- Pitch control surface behind one half of a small aircraft's tailplane. The same piece must fit left and right.
- Datum: the hinge line on the tailplane's top rear edge; x aft, z up.
- The tailplane ends in an upright face at x 0, 13 mm deep.
- Space along the hinge: 414 mm from the tail's fin to a point 1 mm clear of the servo arm.
- The fins beside it end 61 mm behind the hinge; it should not stick out past them.
- Hinge: fabric tape bonded 12 mm wide to the top and the front face. Travel 25° each way.
- Drive: a 3 mm pin on the servo arm enters the inner end at x 22.1, z -6.5. It runs 16 mm deep in a brass bush, 4 mm across and 18 mm long, which is bonded in.
- Torque: 0.31 N m in flight, 2 N m at stall.
- Weather: rain and sun, painted. 60 a year.

All the torque enters at one end, through a pin 23 mm from the hinge. At stall that is 2,000 / 23 = 87 N. Spread over the bush, 4 × 18 mm, it presses the wood with 1.2 MPa, which cedar bears. A bare 3 mm pin would soon wear its hole.

The piece is a solid wedge of cedar, 411 × 57 mm, sawn from bevelled strip and weighing about 55 g. It is 12 mm deep near the front and 2 mm at the trailing edge. Round the bush 2.4 mm of wood remains above and below.

The front face slopes back to x 7.5 at the bottom. At 25° down the lower corner still clears the tailplane by 1.6 mm, tapes not counted.

Both ends are drilled, 4.1 mm wide and 19 mm deep, so the same elevator fits either side and one spare covers both.

The part in build123d (millimetres):

```python
"""Elevator."""

from math import sqrt
from build123d import *

LEFT, RIGHT = -1, 1
SIDES = (LEFT, RIGHT)
CUT = Mode.SUBTRACT
GLUE = 0.2  # bond line
EDGE = 1.0  # half thickness of a trailing edge
HINGE_GAP = 0.8
TAIL_EDGE = 6.5
ELEVATOR_CHORD = 58
ELEVATOR_LENGTH = 411
ELEVATOR_GAP = 7.5
SHORT_ARM = 23


def peg(d, a, b, mode=Mode.ADD):
    """In a part: a cylinder from a to b."""
    way = Vector(b) - Vector(a)
    add(Solid.make_cylinder(d / 2, way.length, Plane(Vector(a), z_dir=way)), mode=mode)


ELEVATOR_SECTION = [(HINGE_GAP, 0), (ELEVATOR_GAP, 0.7 - 2 * TAIL_EDGE), (ELEVATOR_CHORD, -TAIL_EDGE - EDGE), (ELEVATOR_CHORD, EDGE - TAIL_EDGE)]
DRIVE_PIN_AT, DRIVE_PIN_DEPTH = (sqrt(SHORT_ARM ** 2 - TAIL_EDGE ** 2), -TAIL_EDGE), 19
DRIVE_BUSH = (3.1, 4, 18)  # bore, diameter, length

with BuildPart() as elevator:
    with BuildSketch(Plane.XZ):
        Polygon(ELEVATOR_SECTION, align=None)
    extrude(amount=ELEVATOR_LENGTH / 2, both=True)
    x, z = DRIVE_PIN_AT
    for end in SIDES:  # either end takes the drive pin's bush
        peg(DRIVE_BUSH[1] + GLUE / 2, (x, end * ELEVATOR_LENGTH / 2, z), (x, end * (ELEVATOR_LENGTH / 2 - DRIVE_PIN_DEPTH), z), CUT)

result = elevator.part
```
